We need the folding handle of a hand trolley. Datum: its pivot axis and the trolley's middle plane.

It turns on two 5 mm rivets through the frame's legs, whose inner faces are 118 mm from the middle, with a squeezed washer of 1.1 between. Raised, it must stop against the back of the frame's top, a 16 mm round bar centred 67 above the pivots and in line with them, which bends down into the legs at a 45 mm radius. Folded, it swings back and down nearly 180 degrees between the legs; the axle is 450 below the pivots.

Its sides carry the ends of two wires: an 8 mm latch bar 224 long, 64 above and 15.7 behind the pivots, and a 5 mm brace 211 long, 178 above. The latch on the bar needs 199 clear between the sides. The hand pulls 330 to 370 above the pivots, on a foam sleeve made for a 16 mm round: 220 N upward, or 45 N rearward. Outdoor use; 100,000 a year.

One 16 × 1 mm S355 tube, draw-bent and powder coated, makes both sides and the grip. The pivots lie in the frame's plane, but the sides must stand about 16 mm behind the frame's top corners to rest on them. So each end is cranked back 17.2 over a rise of 36, with a 40 mm radius. Above that the sides lean 3 degrees forward and close slightly into an arch of 102 radius, topping out 348 above the pivots.

At the latch bar, 45 N × 284 mm shared by two sides gives 6.4 N m each, about 40 MPa.

The wires sit in holes through the inner walls only, so the outside stays whole. The holes lean 6 degrees, which lets a long drill come in past the opposite side with nearly 10 mm to spare. They are 8.2 and 5.1, a drive fit once coated. The brace's holes are countersunk. The pivot holes are 5.3, and 10 mm of tube runs on past them.

CAD program (CadQuery, mm):

```python
"""Handle."""

from math import acos, atan2, cos, degrees, hypot, radians, sin, tan
import cadquery as cq

SIDES = (-1, 1)
TUBE, TUBE_WALL = 16, 1
RIVET_HOLE = 5.2
COAT = 0.1  # what the powder takes off a hole in a tube
LEG_X = 126
TOP_Z = 517
PIVOT_Z = 450
PIVOT_WASHER, PIVOT_SQUEEZE = 1.2, 0.08  # the rivets are set tight on nylon washers, whose friction keeps the handle folded
PIVOT_GAP = PIVOT_WASHER - PIVOT_SQUEEZE
HANDLE_X = LEG_X - TUBE - PIVOT_GAP
CRANK_Y, CRANK_Z, CRANK_R, CRANK_TAIL = 17.2, 36, 40, 10  # from the pivot; the legs touch the frame's back
HANDLE_TILT, ARCH_UP, ARCH_R, ROD_UP = 3, 210, 102, 142  # from the crank
HANDLE_TAPER = degrees(acos(ARCH_R / hypot(HANDLE_X, ARCH_UP)) - atan2(ARCH_UP, HANDLE_X))
ROD, DIMPLE = 5, 6.5
BAR = 8  # latch bar
DRILL_LEAN = 6  # the wires' holes in the thin inner walls lean so far that a long drill passes the other leg
LATCH_DROP = 3  # top bar to latch bar
LATCH_Z = TOP_Z - PIVOT_Z - LATCH_DROP
LATCH_UP = (LATCH_Z - CRANK_Z) / cos(radians(HANDLE_TILT))  # crank to latch bar
handle_plane = cq.Location((0, CRANK_Y, CRANK_Z), (1, 0, 0), HANDLE_TILT)


def outward(side, x, y=0, z=0):
    """A place on one side of the trolley, with its z pointing outward and its x up."""
    return cq.Location(cq.Plane(origin=(side * x, y, z), xDir=(0, 0, 1), normal=(side, 0, 0)))


def handle_half(up):
    """Half the width between the handle's tube centres, so far above the crank."""
    return HANDLE_X - up * tan(radians(HANDLE_TAPER))


def above_crank(up):
    """The point in the handle's middle, so far above the crank."""
    return (handle_plane * cq.Location((0, 0, up))).toTuple()[0]


def handle_path():
    """The tube's centre line, with its three bends."""
    tail = cq.Vector(0, -CRANK_Y, -CRANK_Z).normalized() * CRANK_TAIL
    apex = cq.Vector(*above_crank(HANDLE_X / tan(radians(HANDLE_TAPER))))
    left, right = (
        [tail + cq.Vector(s * HANDLE_X, 0, 0), cq.Vector(s * HANDLE_X, CRANK_Y, CRANK_Z)] for s in SIDES
    )
    points = [*left, apex, *right[::-1]]

    edges, start = [], points[0]
    for before, corner, after, r in zip(points, points[1:], points[2:], (CRANK_R, ARCH_R, CRANK_R)):
        back, ahead = (before - corner).normalized(), (after - corner).normalized()
        half = back.getAngle(ahead) / 2
        bend_start = corner + back * (r / tan(half))
        bend_middle = corner + (back + ahead).normalized() * (r / sin(half) - r)
        bend_end = corner + ahead * (r / tan(half))
        edges.append(cq.Edge.makeLine(start, bend_start))
        edges.append(cq.Edge.makeThreePointArc(bend_start, bend_middle, bend_end))
        start = bend_end
    edges.append(cq.Edge.makeLine(start, points[-1]))
    return cq.Wire.assembleEdges(edges)


THROUGH, TUBE_HOLE = LEG_X + TUBE, RIVET_HOLE + COAT
BAR_HOLE, ROD_HOLE, WIRE_HOLE_DEPTH = BAR + 2 * COAT, ROD + COAT, 4  # leaning and coated, they are a drive fit on the wires


def wire_holes(up):
    """The mouths of a wire's two holes in the handle's inner walls, so far above the crank; z is the drill's way."""
    _, y, z = above_crank(up)
    sunk = 1.5 * TUBE_WALL  # where the hole's axis crosses the wire's axis
    return [
        outward(s, handle_half(up) - TUBE / 2 + sunk, y, z)
        * cq.Location((0, 0, 0), (1, 0, 0), s * DRILL_LEAN)
        * cq.Location((0, 0, -sunk))
        for s in SIDES
    ]


path = handle_path()
handle = (
    cq.Workplane(cq.Plane(origin=path.startPoint(), normal=path.tangentAt(0)))
    .circle(TUBE / 2)
    .circle(TUBE / 2 - TUBE_WALL)
    .sweep(path)
)
handle = handle.cut(cq.Workplane("YZ").circle(TUBE_HOLE / 2).extrude(THROUGH, both=True))

for up, d in ((LATCH_UP, BAR_HOLE), (ROD_UP, ROD_HOLE)):
    drill = cq.Solid.makeCylinder(d / 2, 2 * WIRE_HOLE_DEPTH, cq.Vector(0, 0, -WIRE_HOLE_DEPTH))
    for place in wire_holes(up):
        handle = handle.cut(cq.Workplane(obj=drill.moved(place)))

dimple = cq.Solid.makeCone(DIMPLE / 2 + 1, 1, DIMPLE / 2, cq.Vector(0, 0, -1))
for place in wire_holes(ROD_UP):
    handle = handle.cut(cq.Workplane(obj=dimple.moved(place)))

result = handle
```
